- Front shell of a toddler's push walker; it frames the play panel.
- Datum midway between the shoulders: X across, Y up, Z forward. The back shell meets it at Z 0, with a tongue 2 high and 1.1 thick, 1.3 inside the outline, along both sides from Y -47 to -197.
- Back shell's 2.9 mm screws arrive at Z 6, in wells 11.5 across: (±62, 10), (±96, 10), (±124, -52), (±122, -128), (±94, -186), (±72, -240).
- Panel: 224 x 228 shield, top at Y 1, underside at Z 25; bosses end at Z 14: (±66, -14), (±98, -102), (±72, -168).
- Leg hubs on X: 60 mm journals outboard of ±132.5; 66.6 x 4 flanges inboard, notched 100 degrees as stops.
- Cross-shaped locks, 53 by 12, core 26, slide between ±110 and ±133.5; 18 mm springs seat at ±106.
- Neck: 104 wide, up to Z 13, enters from the top.
- Axle: 6 mm, Y -254; washers at X ±103.2.
- Front wheels: 90 mm, inner flanks at X ±96.5; a 12.8 mm pocket round the axle reaches to ±105.
- Load: 223 N child, 10 N m per lock.
- 50,000 a year.

This shell is half of every bearing in the body, so all of them open at the seam: journals, lock windows, spring seats, axle and neck. Legs and axle are then simply laid in, and the mould needs no slides. It is moulded in PP, which is light and tough, with 2.5 mm walls and a rounded rim.

The panel drops into a window with 0.3 mm of play and rests on a ledge about 5 mm wide. Ears in the window carry wells for its six bosses, and the mould reaches the ledge through the same window.

Two ribs at each shoulder guide the lock; the windows are about 0.15 mm clear at the tightest, so the 10 N m doesn't turn into much leg play. A ramp 2 mm deep on each spring seat presses the spring in as the leg goes down. A lug at each shoulder stands in the flange's notch and stops the leg from splaying. Twelve posts take the back's screws.

The model, in build123d:

```python
"""Torso front."""

from functools import cache
from math import acos, cos, degrees, radians, sin, tan
from build123d import *

FOLD = 90  # swing of a leg
REACH = 254  # shoulder to either axle
FRONT_WHEEL_X = 115
WALL, THIN, DRAFT, LEAST_DRAFT = 2.5, 2, 0.7, 0.55
PLAY = 0.3
POST_R, PILOT_R, CLEAR_R = 3.25, 1.2, 1.65  # for 2.9 mm tapping screws
WELL_R = 3.7
WELL_FLOOR = 2
LIP, LIP_H = 1.15, 2  # step joint between shells
SHIELD = [(0, 25), (45, 25), (82, 20), (112, 0), (132, -35), (139, -78), (137, -118), (126, -160), (103, -198), (72, -233), (38, -252), (0, -258)]
PANEL = [(0, 1), (45, 0), (78, -6), (99, -19), (109, -41), (112, -70), (109, -105), (100, -140), (85, -172), (62, -202), (34, -221), (0, -227)]
CHEST_H = 27.5
SHOULDER_R, SHOULDER_X, SHOULDER_LONG, SHOULDER_BLEND = 38, 149, 72, 5
FOOT_X, FOOT_R, FOOT_EDGE, FOOT_BLEND = 92.5, 17, 4, 5
COLLAR_X, COLLAR_R = 95.8, 15
AXLE_R = 3
AXLE_HALF = 130.5
WASHER_T = 1.6
SADDLES = (35, 80)
SHOULDER_SCREWS, SIDE_SCREWS = [(62, 10), (96, 10), (124, -52)], [(122, -128), (94, -186), (72, -240)]
TORSO_SCREWS = SHOULDER_SCREWS + SIDE_SCREWS
RIB = 1.8
NECK_RIB_Y = 10
TORSO_JOINT = 6  # height at which wells meet posts
PANEL_SCREWS = [(66, -14), (98, -102), (72, -168)]
PANEL_JOINT, LEDGE = 14, 5
NECK_X = 52
NECK_H = 13
JOURNAL_R = 30
FLANGE_R = 33.3
FLANGE_T = 4
HUB_X = 128.5
LOBE_R, LOBE_W, LOCK_CORE_R, LOCK_X, LOCK_L = 26.5, 12, 13, 116, 17.5
LOCK_WALLS = (119, 126)
LOCK_WALL_T = 2.6
STOP_NOTCH, STOP_SWING = 50, 1  # degrees: half a notch of the flange, and how far the lock's lobes bear before the stop does
SPRING_D = 18
SPRING_L = 25
SPRING_RAMP, SPRING_BUTTRESSES = 2, (-2, -11)
SPRING_X = LOCK_X + LOCK_L - WALL - SPRING_L
WHEEL_HUB_END = 10
NOSE_X, NOSE_R = FRONT_WHEEL_X - WHEEL_HUB_END - 0.2 - WASHER_T, 5.7  # the torso reaches into the wheel's pocket
PANEL_TOP = 27
PANEL_LOW = PANEL_TOP - THIN
GEAR_Y = -40
CUT, KEEP = Mode.SUBTRACT, Mode.INTERSECT
SIDES = (-1, 1)


def both(points):
    """The points and their mirror images in X."""
    return [(s * x, y) for x, y in points for s in SIDES]


def polar(r, angle, at=(0, 0)):
    return at[0] + r * cos(radians(angle)), at[1] + r * sin(radians(angle))


def lean(height, draft=DRAFT):
    return abs(height) * tan(radians(draft))


def pin(r, z0, z1, at=(0, 0), draft=DRAFT):
    """A round of radius r at z0, which narrows toward z1 (widens, with a negative draft)."""
    plane = Plane((*at, z0), x_dir=(1, 0, 0), z_dir=(0, 0, z1 - z0))
    if not draft:
        return Solid.make_cylinder(r, abs(z1 - z0), plane)
    return Solid.make_cone(r, r - lean(z1 - z0, draft), abs(z1 - z0), plane)


def bar(lx, ly, z0, z1, at=(0, 0), turn=0, draft=DRAFT):
    """A block of lx by ly at z0, drafted like a pin."""
    d, up = lean(z1 - z0, draft), 1 if z1 > z0 else -1
    wedge = Solid.make_wedge(lx, abs(z1 - z0), ly, d, d, lx - d, ly - d)
    return Pos(*at, z0) * Rot(0, 0, turn) * Rot(90 * up, 0, 0) * Pos(-lx / 2, 0, -ly / 2) * wedge


def prism(sketch, z0, z1, draft=DRAFT):
    """The sketch at z0, extruded to z1 with draft."""
    with BuildPart() as p:
        extrude(sketch, abs(z1 - z0), dir=(0, 0, 1))
    solid = p.solid()
    if draft:
        solid = solid.draft([f for f in solid.faces() if abs(f.normal_at().Z) < 0.5], Plane.XY, draft)
    return Pos(0, 0, z0) * (solid if z1 > z0 else solid.mirror(Plane.XY))


def rod(r, x0, x1, y=0, z=0):
    """A cylinder along X."""
    return Solid.make_cylinder(r, x1 - x0, Plane((x0, y, z), x_dir=(0, 0, -1), z_dir=(1, 0, 0)))


def turned(profile, rounds=()):
    """A profile of (r, z) corners revolved about Z; rounds are (corner's number, radius)."""
    with BuildPart() as p:
        with BuildSketch(Plane.XZ) as s:
            add(Face(Wire.make_polygon(profile)))
            for k, r in rounds:
                fillet(s.vertices().sort_by_distance(profile[k])[0], r)
        revolve(axis=Axis.Z)
    return p.part


def hollowed(skin, *others):
    """The shell between a skin and its room, with what stands on it across the seam, closed by its rim."""
    floors = [[f for f in s.faces().filter_by(Plane.XY) if abs(f.center().Z) < 0.01] for s in (skin, *others)]
    rim = Sketch(floors[0]) - sum(floors[1:], [])
    return Solid(Shell([f for s, floor in zip((skin, *others), floors) for f in s.faces() if f not in floor] + rim.faces()))


def creases(part):
    """The edges above the seam in which the last feature met the rest."""
    return [e for e in part.edges(Select.NEW) if e.center().Z > 1]


def post(at, z0, z1, r=POST_R):
    """A screw boss whose face is at z0 and whose root is toward z1."""
    return pin(r, z0, z1, at, -DRAFT)


def pilot(at, z0, z1, r=PILOT_R):
    """The hole in a boss, with a lead-in and draft."""
    up = 1 if z1 > z0 else -1
    return Pos(*at, z0) * turned([(0, -up * 0.01), (r + 0.4, -up * 0.01), (r, up * 0.5), (r - lean(z1 - z0, LEAST_DRAFT), z1 - z0), (0, z1 - z0)])


def well(at, z0, z1):
    """The outside of a screw well, whose floor is at z0."""
    return post(at, z0, z1, WELL_R + THIN)


def well_bore(at, z0, z1, clear_r=CLEAR_R):
    """The room for a screw's head or a boss, and the hole through the well's floor."""
    floor = z0 + WELL_FLOOR
    return Pos(*at) * turned([(0, z0 - 0.5), (clear_r, z0 - 0.5), (clear_r, floor), (WELL_R, floor), (WELL_R + lean(z1 - floor), z1), (0, z1)])


def outline(half, count=56):
    """Even points round a smooth symmetric outline, clockwise from the top."""
    curve = Edge.make_spline([Vector(p) for p in half + [(-x, y) for x, y in half[-2:0:-1]]], periodic=True)
    return [curve.position_at(k / count) for k in range(count)]


def squircle(angle, n):
    """A point on a rounded square: n = 2 is a circle."""
    c, s = cos(radians(angle)), sin(radians(angle))
    r = (abs(c) ** n + abs(s) ** n) ** (-1 / n)
    return r * c, r * s


def inset(points, by):
    ways = [(b - a).normalized() for a, b in zip(points[-1:] + points[:-1], points[1:] + points[:1])]
    return [p + Vector(w.Y, -w.X) * by for p, w in zip(points, ways)]


def loop(points, z=0):
    return Wire([Edge.make_spline([p + Vector(0, 0, z) for p in points], periodic=True, parameters=list(range(len(points) + 1)))])


def fence(points, by, z0, z1, draft=0):
    """The outline, set in by so much at z0, extruded to z1 with draft."""
    points = points[3:] + points[:3]
    return Solid.make_loft([loop(inset(points, by), z0), loop(inset(points, by + lean(z1 - z0, draft)), z1)], ruled=True)


def step_joint(plan, wall, tongue, gap=0.15):
    """The tongue on one shell's rim, or the rebate for it in the other's. plan(by, z0, z1) is the rim set in by so much."""
    if tongue:
        return plan(LIP + gap, -LIP_H, 0) - plan(wall - 0.1, -LIP_H - 1, 1)
    return plan(LIP, -1, LIP_H + 0.2) - plan(wall + 0.5, -2, LIP_H + 1)


@cache
def torso_skin(height, wall):
    rim, crown = inset(outline(SHIELD), wall), inset(outline(PANEL), 2)
    bolster = [squircle(a, 2.3) for a in range(4, 77, 9)]
    (c0, s0), (c1, s1) = bolster[0], bolster[-1]
    rings = [loop([b + (a - b) * ((c - c1) / (c0 - c1)) for a, b in zip(rim, crown)], (height - wall) * (s - s0) / (s1 - s0)) for c, s in bolster]
    with BuildPart() as shoulder:
        with BuildSketch():
            with BuildLine():
                arc = [(SHOULDER_X - (SHOULDER_LONG - wall) * sin(radians(a)), (SHOULDER_R - wall) * cos(radians(a))) for a in range(-2, 71, 9)]
                Spline(arc)
                Polyline(arc[-1], (arc[-1][0], 0), (arc[0][0], 0), arc[0])
            make_face()
        revolve(axis=Axis.X, revolution_arc=180)
        add(bar(2 * (SHOULDER_X - wall), 200, 0, 50), mode=KEEP)
    r = FOOT_R - wall
    with BuildPart() as foot:
        with BuildSketch(Plane.YZ):
            with BuildLine():
                RadiusArc((-REACH - r, 0), (-REACH, r), r)
                Polyline((-REACH, r), (-REACH + 62, r), (-REACH + 62, 0), (-REACH - r, 0))
            make_face()
        extrude(amount=FOOT_X + 1, both=True)
        add(bar(2 * (FOOT_X - wall), 600, 0, 50, draft=2), mode=KEEP)
        fillet([e for e in foot.edges() if abs(e.center().X) > 50 and e.center().Z > 1 and e.center().Y < -REACH + 50], FOOT_EDGE - wall)
    with BuildPart() as collar:
        add(rod(COLLAR_R - wall, -COLLAR_X - 1, COLLAR_X + 1, -REACH))
        add(bar(2 * (COLLAR_X - wall), 600, 0, 50), mode=KEEP)
        if not wall:
            add(rod(NOSE_R, -NOSE_X - 1, NOSE_X + 1, -REACH) & bar(2 * NOSE_X, 600, 0, 50))
    with BuildPart() as p:
        add(Solid.make_loft(rings))
        add([shoulder.part, shoulder.part.mirror(Plane.YZ)])
        if not wall:
            fillet(creases(p), SHOULDER_BLEND)
        add(foot.part)
        if not wall:
            fillet(creases(p), FOOT_BLEND)
        add(collar.part)
    return p.part


def cross_window(half_r, half_w, core_r, x0, x1):
    """Half of the lock piece's outline, as a window through walls across X."""
    at = ((x0 + x1) / 2, 0)
    lead_in = bar(x1 - x0 + 1, 2 * half_r + 1.8, -0.1, 1.5, at, draft=35)
    return [bar(x1 - x0, 2 * half_r, -1, half_w, at), bar(x1 - x0, 2 * half_w + 0.6, -1, half_r, at, draft=LEAST_DRAFT), rod(core_r, x0, x1), lead_in]


def stop_lug(side):
    """It stands in a notch of the right hub's flange, toward that side of Y: a radial face stops splaying, an upright one folding."""
    r, splay, y = JOURNAL_R + 0.5, 90 - STOP_NOTCH + STOP_SWING, FLANGE_R * sin(radians(FOLD - STOP_NOTCH + STOP_SWING))
    corners = [polar(r, degrees(acos(y / r))), polar(r, splay), polar(40, splay), (y - lean(20), 41)]
    with BuildPart() as p:
        with BuildSketch(Plane.YZ.offset(HUB_X + FLANGE_T / 2)):
            Polygon(*[(side * u, v) for u, v in corners[::side]], align=None)
        extrude(amount=FLANGE_T, both=True)
    return p.part


def torso_ribs(stop_side):
    """Walls that both shells have"""
    ribs = [bar(RIB, 40, 0, 34, at, draft=-DRAFT) for at in both([(x, -REACH - 9) for x in SADDLES])]
    ribs.append(bar(2 * SPRING_X - THIN, RIB, 0, 40, (0, NECK_RIB_Y), draft=-DRAFT))
    for s in SIDES:
        ribs += [bar(LOCK_WALL_T, 84, 0, 40, (s * x, 0), draft=-LEAST_DRAFT) for x in (*LOCK_WALLS, HUB_X + FLANGE_T + 1.9)]
        ribs += [bar(LOCK_WALLS[1] - LOCK_WALLS[0], 3, 0, 40, (s * sum(LOCK_WALLS) / 2, side * y), draft=-LEAST_DRAFT) for side in SIDES for y in (LOBE_W / 2 + 1.2, LOBE_R - 2)]
        ribs.append(bar(LOCK_WALL_T, 25, 0, 40, (s * (SPRING_X - LOCK_WALL_T / 2), 0), draft=-LEAST_DRAFT))
        ribs += [bar(12, 1.5, 1, 40, (s * (SPRING_X - 8), y), draft=-LEAST_DRAFT) for y in SPRING_BUTTRESSES]
        ribs += [bar(4, 1.8, 0, 40, (s * (SPRING_X + 1.2), side * (SPRING_D / 2 + 1.4)), draft=-LEAST_DRAFT) for side in SIDES]
        ribs.append(bar(4, 1.8, SPRING_D / 2 + PLAY, 40, (s * (SPRING_X + 1.2), 0), draft=-LEAST_DRAFT))
    return ribs + [stop_lug(stop_side), stop_lug(stop_side).mirror(Plane.YZ)]


def torso_openings():
    """Journals, lock windows, ramps that press the springs in as the legs go down, axle seats and the neck's notch."""
    shoulder = [rod(JOURNAL_R + 0.2, HUB_X + FLANGE_T, SHOULDER_X + 1), bar(6, SPRING_D + 0.6, -0.1, 6, (SPRING_X - SPRING_RAMP + 3, 0), draft=22)]
    shoulder += cross_window(LOBE_R + PLAY, LOBE_W / 2 + 0.15, LOCK_CORE_R + PLAY, LOCK_WALLS[0] - 3, HUB_X - 0.3)
    neck = bar(2 * NECK_X + 0.5, 32, 0, NECK_H + 0.1, (0, 20))
    return [*shoulder, *(s.mirror(Plane.YZ) for s in shoulder), rod(AXLE_R + 0.05, -AXLE_HALF, AXLE_HALF, -REACH), neck]


def torso_lip(tongue):
    ring = step_joint(lambda by, z0, z1: fence(outline(SHIELD), by, z0, z1), WALL, tongue)
    return [ring & bar(50, 150, -5, 5, (s * 125, -122), draft=0) for s in SIDES]


inside, edge = torso_skin(CHEST_H, WALL), outline(PANEL)
with BuildPart() as fittings:
    add(torso_ribs(1))
    add([pin(WELL_R + THIN + 0.6, -1, TORSO_JOINT, at) for at in both(SHOULDER_SCREWS[:2])], mode=CUT)  # room for the back's wells
    add([post(at, TORSO_JOINT, 40) for at in both(TORSO_SCREWS)] + [well(at, PANEL_JOINT - WELL_FLOOR, 40) for at in both(PANEL_SCREWS)])
    add(fence(edge, -WALL, PANEL_LOW - THIN, 32, -DRAFT))  # ledge for the panel
    add([well_bore(at, PANEL_JOINT - WELL_FLOOR, 41) for at in both(PANEL_SCREWS)] + [pilot(at, TORSO_JOINT, 41) for at in both(TORSO_SCREWS)], mode=CUT)
with BuildPart() as room:
    add(inside)
    add(fittings.part, mode=CUT)
with BuildSketch() as opening:  # its ears carry the wells for the panel's bosses
    Polygon(*[(p.X, p.Y) for p in inset(edge, LEDGE)[::-2]], align=None)
    for x, y in both(PANEL_SCREWS):
        way = 90 if y > GEAR_Y else 0 if x > 0 else 180
        with Locations(polar(12, way, (x, y))):
            SlotCenterToCenter(24, 15, rotation=way, mode=CUT)
with BuildPart() as p:
    add(hollowed(torso_skin(CHEST_H, 0), room.part))
    add([fence(edge, -PLAY, PANEL_LOW, 32, -1), prism(opening.sketch, PANEL_LOW - 3, PANEL_LOW + 1, 0)], mode=CUT)
    add(torso_openings() + torso_lip(False), mode=CUT)

result = p.part
```
